Seat cushions on the cart rest on two steel bars and must come off with a few screws. Please draw the small tab on the rear bar that the cushion is screwed to. There are two per bench and three benches, so 300 a year.

Datum: the bar's rear face and underside, and the bench's middle. The bar is 20 mm high and, on two of the benches, lies on a plastic shell. Its corners are rounded to 6 mm, so only the middle 8 mm of its rear face is flat. A 2 mm angle under the cushion comes down against the tab's outer face, 650 mm from the middle. Two M6 screws go through it from outside, 16 and 46 mm behind the bar and 7.5 mm up. Only the outside can be reached with a key. The cushion's board lies at the height of the bar's top.

In a sharp bend the cushion pushes the tab sideways with 350 N.

With no access from behind, the screws need threads in the tab itself. That sets its thickness: 5 mm of S235 gives an M6 thread five turns.

The tab is welded to the bar's rear face and reaches back 58 mm, which leaves 9 mm of steel beyond the second screw's hole. It is 18 mm high, 1 mm short of the bar at top and bottom. So it touches neither the shell below nor the cushion above, and the cushion's weight stays on the bars.

The sideways push acts midway between the screws, 31 mm behind the weld. That is 10.9 N·m on an 18 × 5 mm section: 145 MPa, against 235. For this the weld must run the tab's full height and fill the gaps at the bar's rounded corners, which open to 2.7 mm. Held over the flat 8 mm alone, the tab would see 326 MPa.

It is a flat laser-cut piece, tumbled to take off the sharp edges. The laser leaves out the two holes, which the model shows at the thread's full 6 mm. They are drilled 5 mm and tapped in a jig after welding, so weld shrinkage doesn't shift them. Either face can be the outer one, so left and right are the same.

The model, in OpenSCAD:

```openscad
// Cushion tab. x runs rearward, with the bar's rear face at 420; y runs up from the bar's underside; z runs through the thickness.

$fn = 96;

SEAT_BAR = [40, 20, 3];
BAR_X = [110, 400];
CUSHION_SCREW_X = [436, 466];
CUSHION_SCREW_Z = 7.5;
LUG_T = 5;
eps = 0.01;

module rect(x0, x1, y0, y1) {
    translate([x0, y0]) square([x1 - x0, y1 - y0]);
}

module slab(low, high) {
    translate([0, 0, low]) linear_extrude(high - low) children();
}

module holes(d, spots, deep) {
    for (p = spots)
        translate([p[0], p[1], -eps]) cylinder(d = d, h = deep + 2 * eps);
}

difference() {
    slab(0, LUG_T)
        rect(BAR_X[1] + SEAT_BAR[0] / 2, CUSHION_SCREW_X[1] + 12, 1, SEAT_BAR[1] - 1);
    holes(6, [for (x = CUSHION_SCREW_X) [x, CUSHION_SCREW_Z]], LUG_T);
}
```
